The wrist roll of a robot is driven through its forearm by this hollow shaft; another shaft runs inside it. Distances are from the front face of the forearm's bulkhead.

- Hubs with 52-tooth involute splines, module 1, pressure angle 25 degrees: 57 to 90 mm ahead, and 888 to 918 mm behind. The shaft must float 1.5 mm either way.
- Bulkhead: a 55 x 72 x 8 seal, then a 55 x 72 x 9 bearing whose back is at 19 mm. The way behind is 66 mm wide.
- A second 55 mm seal, 876 to 884 mm behind, is already in place when the shaft slides in from the front.
- Inner shaft: 38.1 mm, on 35 x 44 x 5 bearings 72 to 77 mm ahead and 900 to 905 behind, each with a 7 mm wide seal outside it. It moves 3 mm either way.
- 58 N m at peak, 1,420 rpm. 400 a year.

What has to fit inside settles the size, not the torque. A stock tube of 57.15 x 7.94 mm leaves a 41.3 mm bore, 1.6 mm clear of the inner shaft all round. The thinnest wall, 2.6 mm beside the rear spline, sees only about 7 MPa at 58 N m.

The shaft is 1,005 mm long. Most of its outside stays as stock; only the ends are turned. The spline tips are 53 mm across, so they pass the bearing and the seal lips. A free lip is 1 to 2 mm smaller than its shaft: it would drag over full 54 mm tips, close behind them and then catch on the shoulder of its track, if that had only a 0.4 mm chamfer. Tips of 53 mm still leave about 1.2 mm of tooth in the hubs. Both shoulders and the outer ends of the splines have a polished 1 mm radius; on the shoulders it starts at 53 mm, so the lip rides up it. Behind each spline a 12 mm relief lets the hob run out, and its shoulder stops 1.5 mm from the hub. Those two gaps are the float.

The seal tracks and bearing seat are ground to 55 mm after hardening. Both mouths are bored to 44.02 mm, 19.5 deep, so the inner bearings slide in and have their 3 mm of movement.

The model, in FreeCAD:

```python
"""J4 tube: the wrist roll's drive shaft. z runs along it to the rear; the front face of the bulkhead is at z = -852."""

import FreeCAD as App
import Part
from FreeCAD import Vector
from math import acos, cos, pi, radians, sin, tan

EDGE = 0.5
TIGHT = 0.012
TUBE_PLAY = 1.5  # each long drive tube floats so far either way between its hubs


def spaced(count, first=0):
    return [first + 360 * k / count for k in range(count)]


BEARINGS = {"61811": (55, 72, 9), "61707": (35, 44, 5)}
FLOAT = 0.02  # pressed on their shafts first, they slide into their housings (G6)
J4_SPLINE = (1, 52)
SPLINE_ANGLE = 25
THINNED = {J4_SPLINE: 0.05}


def flank(module, teeth, angle, backlash, radii):
    """Points (radius, angle from the tooth's middle) on an involute flank."""
    base = module * teeth / 2 * cos(radians(angle))
    half = (pi / 2 - backlash / module) / teeth + tan(radians(angle)) - radians(angle)
    points = []
    for r in radii:
        a = acos(min(base / r, 1))
        points.append((r, half - tan(a) + a))
    return points


def polar(r, a, z):
    return Vector(r * cos(a), r * sin(a), z)


def tooth_gaps(gear, z, length, angle=20):
    """All that lies outside a hobbed gear, from height z upward. A tooth stands on +x."""
    module, teeth = gear
    root, tip = module * (teeth / 2 - 1.25), module * (teeth / 2 + 1.05)
    side, edges = flank(module, teeth, angle, THINNED[gear], (root, (root + tip) / 2, tip)), []
    for a in map(radians, spaced(teeth)):
        rising = [polar(r, a - b, z) for r, b in side]
        falling = [polar(r, a + b, z) for r, b in reversed(side)]
        following = polar(root, a + 2 * pi / teeth - side[0][1], z)
        edges += [
            Part.Arc(*rising).toShape(),
            Part.LineSegment(rising[-1], falling[0]).toShape(),
            Part.Arc(*falling).toShape(),
            Part.LineSegment(falling[-1], following).toShape(),
        ]
    toothed = Part.Face(Part.Wire(edges)).extrude(Vector(0, 0, length))
    return Part.makeCylinder(tip + 2, length, Vector(0, 0, z)).cut(toothed)


BELL_FACE = -926
BULKHEAD = -852
BULKHEAD_SEAT = 19
REAR_SEAL_X = 32
RELIEF, SHAFT_EDGE = 12, 0.4
LIP_UNDERSIZE, LIP_RADIUS = 2, 1  # a free seal lip is up to 2 smaller than its track; the edges that it slides over are rounded and polished
NEST_PLAY = 2 * TUBE_PLAY  # one tube against the next: the room beside the bearings between them
J5_SHOULDERS = (-924, 48)
D, WALL = 57.15, 7.94
FRONT, REAR = (BELL_FACE - 16, BELL_FACE + 17), (36, 66)  # the two hubs' splines
SHOULDER = BULKHEAD + BULKHEAD_SEAT  # where its bearing stops


def turned_edge(part, d, z):
    """A turned part's edge at that diameter and height."""
    return [e for e in part.Edges if isinstance(e.Curve, Part.Circle)
            and abs(e.Curve.Radius - d / 2) < 1e-4 and abs(e.Curve.Center.z - z) < 1e-4][0]


front = (FRONT[0] + TUBE_PLAY, FRONT[1] + TUBE_PLAY - RELIEF)
rear = (REAR[0] - TUBE_PLAY + RELIEF, REAR[1] - TUBE_PLAY)

# From each end: the spline, the hob's relief, whose shoulder keeps the shaft between its hubs, the seal track and the bearing seat
module, teeth = J4_SPLINE
track, _, width = BEARINGS["61811"]
tip, root = min(module * (teeth + 2), track - LIP_UNDERSIZE), module * (teeth - 2.7)
outside = [
    (tip, front[1]),
    (root, front[1] + RELIEF),
    (track, SHOULDER - width),
    (track + TIGHT, SHOULDER),
    (D, REAR_SEAL_X - 14),
    (track, rear[0] - RELIEF),
    (root, rear[0]),
    (tip, rear[1]),
]
points, start = [], front[0]
for d, end in outside:
    points += [(d, start), (d, end)]
    start = end

bore, seat = D - 2 * WALL, BEARINGS["61707"][1] + FLOAT
points += [
    (seat + 2 * EDGE, rear[1]),
    (seat, rear[1] - EDGE),
    (seat, J5_SHOULDERS[1] - NEST_PLAY),
    (bore, J5_SHOULDERS[1] - NEST_PLAY),
    (bore, J5_SHOULDERS[0] + NEST_PLAY),
    (seat, J5_SHOULDERS[0] + NEST_PLAY),
    (seat, front[0] + EDGE),
    (seat + 2 * EDGE, front[0]),
]
profile = Part.makePolygon([Vector(d / 2, 0, z) for d, z in points + points[:1]])
tube = Part.Face(profile).revolve(Vector(0, 0, 0), Vector(0, 0, 1), 360)

tube = tube.makeChamfer(SHAFT_EDGE, [turned_edge(tube, D, z) for z in (SHOULDER, REAR_SEAL_X - 14)])
# The seal lips slide over the splines' outer ends and the shoulders of their tracks
lip_edges = ((tip, front[0]), (track, front[1] + RELIEF), (track, rear[0] - RELIEF), (tip, rear[1]))
tube = tube.makeFillet(LIP_RADIUS, [turned_edge(tube, d, z) for d, z in lip_edges])

for z0, z1 in (front, rear):
    # The hob runs 1 past both ends, and clears the relief
    tube = tube.cut(tooth_gaps(J4_SPLINE, z0 - 1, z1 - z0 + 2, SPLINE_ANGLE))

result = tube
Part.show(result)
```
